- Houses two slide-in batteries on a drone's frame and carries its electronics on top.
- Datum: frame centre; y forward, z up from the arms' plane.
- Frame's top face at z = 16.5, with M3 threads at (±51, 29), (0, −84), (0, −128). Other screw heads stand 1.7 mm proud. Behind y −28 the frame is 136 wide, reaches down to z −16.5 and ends at y −137; the rear arms' root sockets leave it at the corners. Its windows at (±38, −75.5), 42 × 26, must stay open, so that fingers reach the arms' plugs when the batteries are out.
- Batteries: 61 wide, 72 high, 156.5 long, 1.2 kg each, centred at x ±45, z 55, rear faces at y −140. The left one is fitted upside down; on its outer side each has an 8 mm wide barb 31 mm from its face, and a lengthwise groove, 5 wide, 3.5 deep and open to the front, at z 77 on the right and z 33 on the left. Connectors face forward, into sockets 24 wide and 10 high that are screwed on 12 mm above and below their middle.
- Two hand-turned bars, 40 × 10 × 2, lock both batteries at x = 0, z 76 and 30.
- A battery the wrong way up must be refused.
- A front cover is screwed on at x ±71.5, y 29, z 53 and 80.
- Above: cover screws at (±48, −44), (±48, 8) and board mounts at (±27, −48), (±27, −4), (±29, −86), all at z = 100.
- Rescue shock 10 g; cooling air needed; 100 a year.

Guides, ducts, bosses and lock seats point in every direction, which a mould would need many slides for. At 100 a year I sinter the bay in PA12 as one piece.

Each chamber is 62 × 73 mm, 0.5 mm free all round. The outer walls are 2 mm and the roof 1.5. The floor is 2 mm and lies on the frame, so a 10 g shock, 118 N a battery, passes straight down. A hollow spine, 28 mm wide, separates the chambers and carries the locks. Crossed grooves 1 mm deep hold each bar shut or open, and a corner block ends its quarter turn. Shut, the bar covers 5.5 mm of each battery.

A 3 mm rib off the middle height stops an inverted battery at the mouth. Windows in the side walls catch the barbs. Openings in roof, spine and front wall let air through, and bosses raise the electronics 7 mm above the roof.

The part in CadQuery (millimetres):

```python
"""Battery bay."""

import cadquery as cq

WALL = 1.6  # the spine's side walls
PRINT_PLAY = 0.5
PILOT = 2.3  # for 2.9 thread-forming screws
INSERT_D = 4
INSERT_L = 6
SWEEP, FORK = 54.5, 56
LONG_ARM, SHORT_ARM = 54, 44
ARMS = {  # y, heading, socket
    "front right": (FORK, SWEEP, LONG_ARM),
    "middle right": (0, 0, SHORT_ARM),
    "rear right": (-FORK, -SWEEP, LONG_ARM),
    "rear left": (-FORK, SWEEP - 180, LONG_ARM),
    "middle left": (0, 180, SHORT_ARM),
    "front left": (FORK, 180 - SWEEP, LONG_ARM),
}
FRAME_GAP = 30
SOCKET_BLOCK, SOCKET_W = 32, 38
COLLAR_D = 32
SOCKET_L = 102
SOCKET_HOLES = [(x, y) for x in (5, 27) for y in (-15.5, 15.5)]
CROSS_X = 16
PLATE_T = 1.5
DECK = FRAME_GAP / 2 + PLATE_T  # outer faces of the two plates
WAIST_X, WAIST_END = 68, -28
SIDE_WEB = (63.5, -64, 90, 76)  # x, y, heading, pitch
FRONT_WEB = (67, 72, 99.5, 38)
SPINE_SCREWS = [(0, -128), (0, -84)]
LEG_Y = 36
BRACKET_HOLES = [(x, y) for x in (51, 70) for y in (-7, 7)]
BODY_X, BAY_Y, ROOF, TAIL_Y = 78, (-136, 19), 93, -139.5
PACK_X = 45
PACK_Z = 55
PACK_W = 61
PACK_H = 72
PACK_FACE = -140
PACK_PLAY = 0.5
BAY_FLOOR = PACK_Z - PACK_H / 2 - PACK_PLAY
BULKHEAD = 2
CATCH_BARB = 31
TAB_W = 8
KEY_Z, KEY_W, KEY_H = 22, 3, 3  # a rib stops a pack that is upside down at the bay's mouth
PLUG = (24, 10, 10)
PLUG_EARS = 12
LOCK_Z, LOCK_SEAT, KNOB_D, KNOB_H, LOCK_BAR = (76, 30), PACK_FACE - 0.2, 18, 9, (40, 10, 2)
LOCK_GROOVE = 1
LOCK_LIFT = 1.3
LOCK_STOP = 12
SIDE_SCREWS, SIDE_SEAT = [(29, 80), (29, 53)], (71.5, 74.5)
DECK_SCREWS, ROOF_BOSS = [(x, y) for x in (-48, 48) for y in (-44, 8)], 7
FLIGHT_Y = -26
FLIGHT_HOLES = (54, 44)
RECEIVER_Y = -86
RECEIVER_EARS = 58
X, Y, Z = cq.Vector(1, 0, 0), cq.Vector(0, 1, 0), cq.Vector(0, 0, 1)


def block(xs, ys, zs):
    """A box between two values on each axis; a single number is a width about zero."""
    spans = [sorted(s) if isinstance(s, tuple) else (-s / 2, s / 2) for s in (xs, ys, zs)]
    return cq.Workplane("XY", origin=tuple((a + b) / 2 for a, b in spans)).box(*(b - a for a, b in spans))


def peg(at, way, d, length):
    """A round boss or hole that starts at a point."""
    return cq.Workplane(obj=cq.Solid.makeCylinder(d / 2, length, cq.Vector(*at), way))


def both_sides(side):
    """A whole outline from its right side, given from the bottom up."""
    return [*side, *[(-x, y) for x, y in reversed(side)]]


def corners(pitch, y=0):
    return [(i * pitch[0] / 2, y + j * pitch[1] / 2) for i in (-1, 1) for j in (-1, 1)]


def root(arm):
    y, heading, socket = ARMS[arm]
    return cq.Location((0, y, 0), (0, 0, 1), heading) * cq.Location((socket, 0, 0))


def plan(frame, x, y):
    return (frame * cq.Location((x, y, 0))).toTuple()[0][:2]


def web_screws(x, y, heading, pitch):
    places = [cq.Location((s * x, y, 0), (0, 0, 1), s * heading) for s in (1, -1)]
    return [plan(place, s * pitch / 2, 0) for place in places for s in (1, -1)]


SOCKET_SCREWS = [plan(root(a), *h) for a in ARMS for h in SOCKET_HOLES]
CROSS_BOLTS = [plan(root(a), CROSS_X, 0) for a in ARMS]
WEB_SCREWS = web_screws(*SIDE_WEB) + web_screws(*FRONT_WEB)
BRACKET_SCREWS = [(s * x, LEG_Y + y) for s in (1, -1) for x, y in BRACKET_HOLES]
BAY_TABS = [BRACKET_SCREWS[0], BRACKET_SCREWS[4]]
RECEIVER_SCREWS = [(s * RECEIVER_EARS / 2, RECEIVER_Y) for s in (1, -1)]


def socket_notch(body, arm):
    """Room for a root socket in a skirt that is lowered over it."""
    for room in (
        block((-1, SOCKET_BLOCK + 0.6), SOCKET_W + 1.2, (-30, FRAME_GAP / 2 + 0.5)),
        block((0, SOCKET_L), COLLAR_D + 1.2, (-30, 0)),
        peg((0, 0, 0), X, COLLAR_D + 1.2, SOCKET_L),
    ):
        body = body.cut(cq.Workplane(obj=room.val().moved(root(arm))))
    return body


def skirt(wall):
    side = [(WAIST_X + 2.5 - wall, -DECK), (BODY_X - wall, DECK)]
    return cq.Workplane("XZ", origin=(0, WAIST_END, 0)).polyline(both_sides(side)).close().extrude(WAIST_END - TAIL_Y - wall)


rear, front = BAY_Y
inner, outer, ceiling = PACK_X - PACK_W / 2 - PACK_PLAY, PACK_X + PACK_W / 2 + PACK_PLAY, PACK_Z + PACK_H / 2 + PACK_PLAY

bay = block(2 * BODY_X, BAY_Y, (DECK, ROOF)).edges("|Y and >Z").fillet(2)
bay = bay.union(block(2 * BODY_X, (TAIL_Y, rear), (DECK, BAY_FLOOR)))
bay = bay.union(block(2 * inner, (LOCK_SEAT - LOCK_GROOVE, rear), (BAY_FLOOR, ROOF)))  # the spine

groove = (LOCK_BAR[1] + PRINT_PLAY) / 2
for z in LOCK_Z:
    bay = bay.cut(block(2 * ROOF, (LOCK_SEAT - LOCK_GROOVE, LOCK_SEAT), (z - groove, z + groove)))
    bay = bay.cut(block(2 * groove, (LOCK_SEAT - LOCK_GROOVE, LOCK_SEAT), (z - ROOF, z + ROOF)))
stop = LOCK_BAR[1] / 2 + 0.05
for z in LOCK_Z:
    bay = bay.union(block((stop, LOCK_STOP), (LOCK_SEAT - LOCK_LIFT - LOCK_BAR[2], LOCK_SEAT), (z + stop, z + LOCK_STOP)))  # ends the quarter turn both ways
    bay = bay.cut(peg((0, LOCK_SEAT, z), Y * -1, KNOB_D + 1, KNOB_H))

bay = bay.union(skirt(0)).cut(skirt(2))  # the skirt is tucked in round the frame
bay = bay.cut(block(2 * (inner - WALL), (PACK_FACE + 2, front - BULKHEAD), (BAY_FLOOR, ceiling)))
bay = bay.cut(block(2 * (inner - WALL), (rear + 4, front - BULKHEAD), (ceiling, ROOF)))
bay = bay.cut(block(2 * (inner - WALL), (-72, front - BULKHEAD), (DECK, BAY_FLOOR)))

for s in (1, -1):
    x = s * PACK_X
    bay = bay.cut(block((s * inner, s * outer), (rear, front - BULKHEAD), (BAY_FLOOR, ceiling)))
    bay = bay.union(block((s * BODY_X, s * (BODY_X + 0.8)), (rear, front - 6), (PACK_Z - 7, PACK_Z + 7)))  # rib along the side
    bay = bay.cut(
        block(
            (s * outer, s * (BODY_X + 1)),
            (PACK_FACE + CATCH_BARB - PRINT_PLAY, PACK_FACE + CATCH_BARB + 8),
            (PACK_Z - TAB_W / 2 - 1, PACK_Z + TAB_W / 2 + 1),
        )
    )
    bay = bay.cut(block((x - 28 * s, x + 14 * s), (-89, -34), (DECK, BAY_FLOOR)))  # over the arms' plugs
    bay = bay.cut(block((x - 20, x + 20), (-126, -96), (ceiling, ROOF)))  # air ways, all under the cover above
    bay = bay.cut(block((x - 20 * s, x + 12 * s), (-78, -56), (ceiling, ROOF)))
    bay = bay.cut(block((x - 24 * s, x + 8 * s), (-36, -12), (ceiling, ROOF)))
    for z in (PACK_Z - 25, PACK_Z + 25):
        bay = bay.cut(block((x - 17, x + 17), (front - BULKHEAD, front), (z - 6, z + 6)))
    bay = bay.cut(
        block(
            (x - PLUG[0] / 2 - 0.3, x + PLUG[0] / 2 + 0.3),
            (front - BULKHEAD, front),
            (PACK_Z - PLUG[2] / 2 - 0.3, PACK_Z + PLUG[2] / 2 + 0.3),
        )
    )
    for z in (PACK_Z - PLUG_EARS, PACK_Z + PLUG_EARS):
        bay = bay.union(peg((x, front, z), Y, 7, 7))
        bay = bay.cut(peg((x, front - 1, z), Y, PILOT, 8))
    for y, z in SIDE_SCREWS:
        bay = bay.union(block((s * (SIDE_SEAT[0] - 8), s * SIDE_SEAT[0]), (front, y + 4), (z - 4, z + 4)))
        bay = bay.cut(peg((s * SIDE_SEAT[0], y, z), X * -s, PILOT, 8))

for s in (1, -1):  # the left pack lies the other way up
    key_z = PACK_Z + s * KEY_Z
    bay = bay.union(block((s * (outer - PACK_PLAY - KEY_H), s * outer), (rear, front), (key_z - KEY_W / 2, key_z + KEY_W / 2)))

for y in (-94, -22):  # windows in the spine
    bay = bay.cut(block(2 * inner, (y - 32, y + 32), (PACK_Z - 29, PACK_Z + 29)).edges("|X").fillet(8))

for x, y in BAY_TABS:
    bay = bay.union(block((x - 6, x + 6), (front, y + 5), (DECK, BAY_FLOOR)))
for x, y in [*BAY_TABS, *SPINE_SCREWS]:
    bay = bay.cut(peg((x, y, DECK), Z, 3.8, BAY_FLOOR - DECK))
for x, y in [*SOCKET_SCREWS, *CROSS_BOLTS, *WEB_SCREWS]:
    if y < front:
        bay = bay.cut(peg((x, y, DECK), Z, 7.4, BAY_FLOOR - DECK))
for arm in ARMS:
    if not arm.startswith("front"):
        bay = socket_notch(bay, arm)

for z in LOCK_Z:
    bay = bay.union(peg((0, PACK_FACE, z), Y, 10, INSERT_L + 1))
    bay = bay.cut(peg((0, LOCK_SEAT, z), Y, INSERT_D, INSERT_L + 2))
for x, y in DECK_SCREWS + RECEIVER_SCREWS:
    bay = bay.union(peg((x, y, ROOF), Z, 8, ROOF_BOSS))
    bay = bay.cut(peg((x, y, ROOF - 1), Z, PILOT, ROOF_BOSS + 1))
for x, y in corners(FLIGHT_HOLES, FLIGHT_Y):
    bay = bay.union(peg((x, y, ROOF), Z, 9, ROOF_BOSS))
    bay = bay.cut(peg((x, y, ROOF), Z, INSERT_D, ROOF_BOSS))

result = bay
```
